A tool changer arm holds each HSK-A63 holder in a fixed hook, which a sliding catch closes. Design the hook. Datum: tool axis, with X away from the arm's shaft and Z = 0 in the gripper groove's centre. The holder enters from +Y. Sizes in mm.

- Holder: flange Ø63; 60° groove with its apex at radius 25.65 and its root at 27.5.
- Arm: slot 15 wide about Z 0, floor at Y −2, inner end R62.5 about (−94, −64.5). The arm ends at X −55 and its edge is at Y −50.
- M8 screws cross the slot at (−65, −40) and (−103, −17); Ø8.01 dowels at (−65, −17) and (−134, −40).
- An alignment key, 15.96 wide, sits on a floor at Y −35, held by an M4 screw at X 0.5 that reaches 6.5 deep.
- Loads: 2,100 N outward near the mouth at Y −4.5; 1,000 N along Z.
- Reach: X 75 at most.
- Coolant, sliding wear; 400 a year.

Hard toolholders slide into this hook at every change, so it is 42CrMo4, milled from plate, nitrided and ground to 14.96 mm to slide into the arm's slot.

The rib copies the 60° groove with 0.05 mm of radial play. It is cut off at radius 29, which keeps it 1.5 mm off the groove's root, so the flanks do the locating. Both flanks are open to a form cutter.

The outer finger reaches X 40. Its weak section is beside the notch at Y −20, where 2,100 N × 15.5 mm on a section modulus of 343 mm³ gives 95 MPa nominal. The notch has 3.5 mm corners. The finger's end is thinned to a 5 mm tongue.

One dowel hole is round, 8.02 mm. The other is 0.6 mm longer, along the line between them, so spacing errors do not jam the dowels. A 10 mm radius eases the corner where the jaw leaves the arm.

CAD program (build123d, mm):

```python
"""Hook."""

from math import atan2, degrees, radians, tan
from build123d import *

GROOVE_ANGLE = 60
GROOVE_APEX_R = 25.65
FLANGE_SLOT_W = 16
REACH = 225  # shaft to tool centre
PLAY = 0.04  # taken off whatever slides in a bush, a reamed bore or a finished slot
PITCH = {4: 0.7, 5: 0.8, 6: 1, 8: 1.25}
CORE = {4: 3.3, 5: 4.2, 6: 5, 8: 6.8}
CLEAR = {4: 4.5, 5: 5.5, 6: 6.6, 8: 9}
BODY_L = 340
BODY_W = 100
END = BODY_L / 2
EDGE = BODY_W / 2
SLOT_W, SLOT_FLOOR = 15, -2
SLOT_R, SLOT_X = 62.5, 131  # the slot runs out in the arc of a side-and-face cutter
OUTER_ROW, INNER_ROW, FIRST_X, SCREW_X, DOWEL_X = -40, -17, 160, 122, 91
HOOK_SCREWS = [(FIRST_X, OUTER_ROW), (SCREW_X, INNER_ROW)]
HOOK_M = 8
DOWEL_D = 8
TANG_HOLE = DOWEL_D + 0.02
DOWEL_FLOAT = 0.6  # the tang's inner hole is oblong toward the outer one
HOOK_T, HOOK_BACK, HOOK_TIP = SLOT_W - PLAY, -60, 0
HOOK_OUT, HOOK_KNEE, HOOK_HEEL, HOOK_SHOULDER = 40, -16, 32.5, -43
HEEL_R, TIP_R, TANG_GAP = 10, 4, 0.2
SHOULDER_R = 10  # round inside corner where the jaw leaves the body
RIB_R, RIB_PLAY = 29, 0.05
RIB_APEX_R = GROOVE_APEX_R + RIB_PLAY
RIB_SLOPE = tan(radians(GROOVE_ANGLE / 2))
NOTCH, NOTCH_R = (25.5, -23.5), 3.5
TONGUE_Y, TONGUE_T = -9, 5
KEY_SEAT = 35
KEY_M = 4
KEY_THREAD = 8
KEY_SCREW_X = 0.5  # off centre, so that the key fits one way round only
ACROSS = Rot(-90, 0, 0)
UP = (Align.CENTER, Align.CENTER, Align.MIN)
DOWEL_LINE = degrees(atan2(INNER_ROW - OUTER_ROW, FIRST_X - DOWEL_X))


def tapped_hole(size, depth):
    Hole(size / 2, depth)
    Hole(CORE[size] / 2, depth + 3 * PITCH[size])


def section(points, plane=Plane.XZ):
    """The half section of a turned piece."""
    with BuildSketch(plane) as sketch:
        with BuildLine():
            Polyline(*points, close=True)
        make_face()
    return sketch.sketch


def corner(sketch, x, y):
    return sketch.vertices().sort_by_distance((x, y, 0))[0]


def hook_outline():
    """Jaw and tang; the tang's end follows the arc of its slot."""
    inner, centre = SLOT_FLOOR - TANG_GAP, (SLOT_X - REACH, SLOT_FLOOR - SLOT_R)
    with BuildSketch() as outline:
        Polygon((centre[0], -EDGE), (END - REACH, -EDGE), (HOOK_SHOULDER, HOOK_BACK), (HOOK_HEEL, HOOK_BACK), (HOOK_OUT, HOOK_KNEE),
                (HOOK_OUT, HOOK_TIP), (0, HOOK_TIP), (0, inner), (centre[0], inner), align=None)
        with BuildSketch():
            with Locations(centre):
                Circle(SLOT_R - TANG_GAP)
            with Locations((centre[0], -EDGE)):
                Rectangle(SLOT_R, EDGE, align=(Align.MAX, Align.MIN), mode=Mode.INTERSECT)
        Circle(RIB_R, mode=Mode.SUBTRACT)
        fillet(corner(outline, HOOK_HEEL, HOOK_BACK), HEEL_R)
        fillet(corner(outline, END - REACH, -EDGE), SHOULDER_R)
        fillet(corner(outline, RIB_R, HOOK_TIP), TIP_R)
    return outline.sketch


def dowel_slot():
    with BuildSketch() as slot:
        with Locations((DOWEL_X - REACH, OUTER_ROW)):
            SlotCenterToCenter(DOWEL_FLOAT, TANG_HOLE, rotation=DOWEL_LINE)
    return slot.sketch


with BuildPart() as hook:
    extrude(hook_outline(), HOOK_T / 2, both=True)
    # The rib fits the V-groove of an HSK-A63 flange
    for side in (1, -1):
        flank = [(0, 0), (RIB_APEX_R, 0), (RIB_APEX_R + HOOK_T / RIB_SLOPE, side * HOOK_T), (0, side * HOOK_T)]
        revolve(section(flank), Axis.Z, mode=Mode.SUBTRACT)
    with BuildSketch():
        with Locations((NOTCH[0] / 2, NOTCH[1] / 2)):
            RectangleRounded(NOTCH[0], -NOTCH[1], NOTCH_R)
    extrude(amount=HOOK_T, both=True, mode=Mode.SUBTRACT)
    # The tip is thinned to a tongue
    with Locations(*[(0, TONGUE_Y, side * (TONGUE_T + HOOK_T) / 2) for side in (1, -1)]):
        Box(HOOK_OUT, -TONGUE_Y, HOOK_T, align=(Align.MIN, Align.MIN, Align.CENTER), mode=Mode.SUBTRACT)
    with Locations(Pos(0, -KEY_SEAT) * ACROSS):
        Box(FLANGE_SLOT_W, HOOK_T, KEY_SEAT, align=UP, mode=Mode.SUBTRACT)
        with Locations((KEY_SCREW_X, 0)):
            tapped_hole(KEY_M, KEY_THREAD)
    with Locations(*[(x - REACH, y) for x, y in HOOK_SCREWS]):
        Hole(CLEAR[HOOK_M] / 2)
    with Locations((FIRST_X - REACH, INNER_ROW)):
        Hole(TANG_HOLE / 2)
    extrude(dowel_slot(), HOOK_T, both=True, mode=Mode.SUBTRACT)

result = hook.part
```
